Two steel blades of hedge shears cross and swing on this one part, which also clamps them together. Heights start at the underside of the lower blade.

- Lower blade: 0 to 3.8 mm, with a hole 8.5 mm square and 1 mm corner radii. The part must turn with this blade.
- Upper blade: 3.8 to 7.6 mm, with a reamed 8.5 mm round hole. It swings on the part at every stroke.
- Above it: a washer 1.6 mm thick with an 8.4 mm bore, a disc spring 1.05 mm high when set, with an 8.2 mm bore, and an M8 × 1.25 lock nut 9.2 mm high.
- Clamping force: 800 N.
- Sideways force between the blades: up to 1.1 kN, when cutting at the heel.
- Below the lower blade it may take up 20 mm across and 5 mm in height, and must not snag twigs.
- 50,000 a year, used in rain and sap.

No plain thread should serve as a bearing, so the part needs three zones above its head: a square, a journal and a thread. Cold heading from 23MnB4 wire forms them cheaply at this volume, and zinc plating keeps off rust.

The neck is 8.38 mm square, which leaves 0.12 mm in the lower blade's hole. It is 3.2 mm high, so its corners stay 0.6 mm below the upper blade, whose round hole they could not enter.

The journal is also 8.38 mm across. It ends at 7.2 mm, 0.4 mm short of the upper blade's top, so the washer presses on the blade and not on the journal. The upper blade bears on 3.4 mm of it: 1100 / (8.38 × 3.4) = 39 MPa, modest for tempered steel.

Above that the shank is 8 mm, for the rolled thread. The stack ends at 19.45 mm, so a length of 22 mm carries the thread right through the nut's locking insert.

The head is 17 mm across and 4 mm high, and its 3 mm edge radius lets twigs slide past.

The model, in FreeCAD:

```python
"""Pivot bolt."""

import FreeCAD as App
import Part
from FreeCAD import Vector

STRIP = 4
GROUND = 0.2  # comes off the inner face
THICK = STRIP - GROUND
HOLE, HOLE_R = 8.5, 1  # reamed in the upper blade, square in the lower
BOLT_D = 8
BOLT_L = 22
BOLT_POINT = 0.7
HEAD_D, HEAD_H, HEAD_R, NECK_L = 17, 4, 3, 3.2
JOURNAL_D, JOURNAL_END = HOLE - 0.12, 2 * THICK - 0.4  # the upper blade turns on this plain length

head = Part.makeCylinder(HEAD_D / 2, HEAD_H, Vector(0, 0, -HEAD_H))
head = head.makeFillet(HEAD_R, [e for e in head.Edges if e.BoundBox.ZMax < -HEAD_H + 0.01])

neck = Part.makeBox(JOURNAL_D, JOURNAL_D, NECK_L, Vector(-JOURNAL_D / 2, -JOURNAL_D / 2, 0))
neck = neck.makeFillet(HOLE_R, [e for e in neck.Edges if e.BoundBox.ZLength > NECK_L / 2])

journal = Part.makeCylinder(JOURNAL_D / 2, JOURNAL_END)

shank = Part.makeCylinder(BOLT_D / 2, BOLT_L)
shank = shank.makeChamfer(BOLT_POINT, [e for e in shank.Edges if e.BoundBox.ZMin > BOLT_L - 0.01])

bolt = head.fuse(neck).fuse(journal).fuse(shank).removeSplitter()

result = bolt
Part.show(result)
```
